Two small ball bearings, 21 mm across, sit in an aluminium arm's bore and stand 0.3 mm proud of its face. This part holds their outer rings in, against 55 N along the shaft in an aircraft's turns. Round the bore the arm has a boss of 17 mm radius with three M2 threads, 5 mm deep, on a 13.8 mm radius, 120 degrees apart. A 14 mm shaft turns through the middle. A tilting bracket passes 3 mm from the arm's face, so nothing may stand higher. 40 a year are needed, for -55 to +70 C with condensation.

Of the 3 mm in front of the arm, the bearings' 0.3 mm is gone before the plate starts. A 2 mm plate leaves 0.7 mm to the moving bracket, and only if the screws end flush, so all three holes are countersunk for M2.

The bore is 18.5 mm. It laps the bearing's outer ring by 1.25 mm and clears the shaft by more than 2 mm. The outside follows the boss at 34 mm. Each screw carries 55 / 3 = 18 N of the side load, which is little even for M2.

I use stainless 304 because of the condensation. The plate is flat, so it is cut by laser, countersunk in a jig and tumbled.

The part in CadQuery (millimetres):

```python
"""Retainer."""

from math import cos, radians, sin
import cadquery as cq

CLEAR = {2: 2.4, 2.5: 2.9, 3: 3.4, 4: 4.5, 5: 5.5, 6: 6.6}
FLAT_HEAD = 2.24  # an ISO 10642 countersink, in diameters


def polar(r, angle, centre=(0, 0)):
    return centre[0] + r * cos(radians(angle)), centre[1] + r * sin(radians(angle))


def circle_of(count, r, first=0, centre=(0, 0)):
    return [polar(r, first + 360 * k / count, centre) for k in range(count)]


ARM_BOSS_R = 17
PIVOT_LIP_D = 18.5
RETAINER_THICK, RETAINER_SCREWS = 2, circle_of(3, 13.8, 90)


def countersunk(body, points, d):
    """For an ISO 10642 screw, flush."""
    return (
        body.faces(">Z")
        .workplane(origin=(0, 0, 0))
        .pushPoints(points)
        .cskHole(CLEAR[d], FLAT_HEAD * d, 90)
    )


retainer = (
    cq.Workplane("XY")
    .circle(ARM_BOSS_R)
    .circle(PIVOT_LIP_D / 2)
    .extrude(RETAINER_THICK)
)
retainer = countersunk(retainer, RETAINER_SCREWS, 2)

result = retainer
```
